A hand-turned latch for the battery door of a cargo drone.

- It pivots on an M3 screw in the box's corner post. The door's edge is 9 mm from the pivot, and the door extends sideways from there.
- The latch turns flat in front of the door, 0.5 mm off its face, under a spring washer.
- A 2 mm pin stands out of the post, 7 mm below the pivot. It should stop the latch both when shut, pointing level across the door, and when open, half a turn later over the top.
- A rubber dome on the door, 6 mm across and 1 mm high, is centred 40 mm along and 6 mm above the pivot. The shut latch should lie just below it.
- Gloved hands; up to 30 N outward at the tip.
- 100 are needed yearly.

One pin has to serve as two stops. A half disc, 17 mm across, surrounds the pivot on the lever's side, with its straight edge 1 mm from the centre. Shut, that edge lies against one side of the 2 mm pin. Half a turn later it meets the other side. The swing is thus exactly 180° with no second stop.

The lever is 6 mm wide, so its upper edge is 3 mm above the pivot's level, right at the foot of the rubber dome. It has to ride over the dome to open. It runs 51 mm from the pivot and then turns down by 13 mm, which gives a gloved finger something to push.

At the tip, 30 N bends the lever beside the disc with 30 × 42.5 / 9 = 142 MPa. In 3 mm 7075-T6 it springs back. The shape is flat, so it is laser-cut, then tumbled smooth for the hand and anodised.

The part in FreeCAD (millimetres):

```python
"""Latch."""

import math

import FreeCAD as App
import Part
from FreeCAD import Vector

CLEAR = {3: 3.4, 4: 4.5}
LATCH_L = 51
LATCH_DROP = 13
LATCH_W = 6
LATCH_HUB = 10
LATCH_T = 3
LATCH_PIN = (2, 12)
LATCH_CAM = 17

r = LATCH_W / 2
hub_r = LATCH_HUB / 2
cam_r = LATCH_CAM / 2
flat_x = -LATCH_PIN[0] / 2
hub_y = math.sqrt(hub_r**2 - flat_x**2)  # hub meets the cam's flat
cam_y = math.sqrt(cam_r**2 - flat_x**2)  # tip of the cam
arm_x = -math.sqrt(cam_r**2 - r**2)  # cam meets the arm
d = math.sqrt(0.5)

hub_low = Vector(flat_x, -hub_y, 0)
hub_top = Vector(flat_x, hub_y, 0)
cam_top = Vector(flat_x, cam_y, 0)
arm_top = Vector(arm_x, r, 0)
bend_top = Vector(-LATCH_L, r, 0)
bend_left = Vector(-LATCH_L - r, 0, 0)
drop_left = Vector(-LATCH_L - r, -LATCH_DROP, 0)
drop_right = Vector(-LATCH_L + r, -LATCH_DROP, 0)
inner = Vector(-LATCH_L + r, -r, 0)
arm_low = Vector(arm_x, -r, 0)
cam_low = Vector(flat_x, -cam_y, 0)

outline = Part.Wire([
    Part.Arc(hub_low, Vector(hub_r, 0, 0), hub_top).toShape(),
    Part.LineSegment(hub_top, cam_top).toShape(),
    Part.Arc(cam_top, Vector(-cam_r * d, cam_r * d, 0), arm_top).toShape(),
    Part.LineSegment(arm_top, bend_top).toShape(),
    Part.Arc(bend_top, Vector(-LATCH_L - r * d, r * d, 0), bend_left).toShape(),
    Part.LineSegment(bend_left, drop_left).toShape(),
    Part.Arc(drop_left, Vector(-LATCH_L, -LATCH_DROP - r, 0), drop_right).toShape(),
    Part.LineSegment(drop_right, inner).toShape(),
    Part.LineSegment(inner, arm_low).toShape(),
    Part.Arc(arm_low, Vector(-cam_r * d, -cam_r * d, 0), cam_low).toShape(),
    Part.LineSegment(cam_low, hub_low).toShape(),
])
latch = Part.Face(outline).extrude(Vector(0, 0, LATCH_T))
latch = latch.cut(Part.makeCylinder(CLEAR[3] / 2, LATCH_T + 2, Vector(0, 0, -1)))

result = latch
Part.show(result)
```
